- One of two blades of a drone propeller that turns anticlockwise, seen from above.
- Datum: the blade's pivot, a vertical axis 31 mm from the motor's shaft; x outward.
- The blade swings freely to 90° each way, so that it can fold, and straightens as it spins. The hub's centre block begins 15.5 mm inboard of the pivot.
- It carries a bronze bush, 10 mm outside and 9.6 mm long, in a fork 9.8 mm high that also holds two 0.5 mm washers and a 0.8 mm spring washer.
- The next propeller's shaft is 869 mm away, with an equal propeller.
- Thrust: 35 N a blade in hover at 2,800 rpm, 75 N at 4,100 rpm.
- Rain, spray, stalks. Must be cheap to replace.
- 1,800 a year.

The neighbour's shaft sets the length: tips at 406.5 mm from the shaft leave 56 mm between the discs. Cheap replacement at 1,800 a year points to moulding, and glass-filled nylon gives the stiffness.

Pull governs the root. The blade weighs about 86 g with its centre 0.18 m from the shaft: 0.086 × 0.18 × 429² = 2.85 kN at 4,100 rpm. Across the bush's hole about 130 mm² remains, which makes 22 MPa. Bending and the hole's edge add to that; I estimate 80 MPa there, still to be tested.

The tab is therefore solid, 30 mm wide and 5.6 mm thick, with an 8 mm eye that fills the fork's free height. Its 15 mm radius clears the hub block by 0.5 mm. The airfoil starts from the tab's full section without a step.

The chord grows to 73 mm at 82 mm from the pivot and narrows to the tip. Pitch falls from 21° to 7.5°, as the tip moves faster. Both edges keep a 0.9 mm land, so that the mould fills.

CAD program (CadQuery, mm):

```python
"""Left blade."""

import math
import cadquery as cq

TAB_R, TAB_HALF, TAB_L, TAB_WEB, TAB_EYE, TAB_T, TAB_DRAFT, BLADE_LAND = 15, 15.5, 15, 5.6, 18, 8, 3, 0.9
TAB_HOLE = 10.06
BLADE_ROWS = [(TAB_L, 15.3, -15.3, 0, TAB_WEB), (32, 16, -21, 9, 5.6), (55, 20, -35, 19, 5.6), (82, 24, -44, 21, 5.4), (130, 25, -40, 16, 5),
              (180, 24, -35, 13, 4.5), (230, 22, -30, 11, 4), (280, 19.5, -25, 9.5, 3.4), (330, 17, -20, 8, 2.8), (364, 15, -17, 7.5, 2.3), (375.5, 10, -14, 7.5, 1.8)]
AIRFOIL = [(0, 0), (0.08, 0.55), (0.3, 1), (0.55, 0.86), (0.8, 0.45), (1, 0)]  # share of the chord, share of the thickness


def tan(degrees):
    return math.tan(math.radians(degrees))


def blade_section(x, lead, trail, pitch, thick):
    """An airfoil with a nearly flat underside and a land at each edge."""
    land = thick if x == TAB_L else BLADE_LAND  # the root is as full as the tab, and runs into its faces without a step
    faces = []
    for side, share in ((1, 0.8), (-1, 0.2)):
        spots = [(lead + (trail - lead) * c, land / 2 + (thick - land) * share * t) for c, t in AIRFOIL]
        faces.append([(y, y * tan(pitch) + side * rise) for y, rise in spots])
    upper, lower = faces
    return (
        cq.Workplane("YZ", origin=(x, 0, 0))
        .spline(upper, parameters=[c for c, t in AIRFOIL])
        .lineTo(*lower[-1])
        .spline(lower[::-1], parameters=[1 - c for c, t in reversed(AIRFOIL)])
        .close()
        .val()
    )


def make_left_blade():
    """For a rotor that turns anticlockwise, seen from above."""
    eye = cq.Workplane("XY").circle(TAB_EYE / 2).extrude(TAB_T / 2, taper=TAB_DRAFT)
    beyond_tab = cq.Workplane("YZ", origin=(TAB_L, 0, 0)).rect(4 * TAB_HALF, 4 * TAB_T).extrude(2 * TAB_L)
    tab = (
        cq.Workplane("XY")
        .moveTo(0, -TAB_R)
        .lineTo(2 * TAB_L, TAB_R - 2 * TAB_HALF)
        .lineTo(2 * TAB_L, 2 * TAB_HALF - TAB_R)
        .lineTo(0, TAB_R)
        .threePointArc((-TAB_R, 0), (0, -TAB_R))
        .close()
        .extrude(TAB_WEB / 2, taper=TAB_DRAFT)
        .union(eye)
        .mirror("XY", union=True)
        .cut(beyond_tab)
    )
    blade = cq.Solid.makeLoft([blade_section(*row) for row in BLADE_ROWS])
    hole = cq.Workplane("XY").circle(TAB_HOLE / 2).extrude(TAB_T, both=True)
    return tab.union(cq.Workplane(obj=blade)).cut(hole)


result = make_left_blade()
```
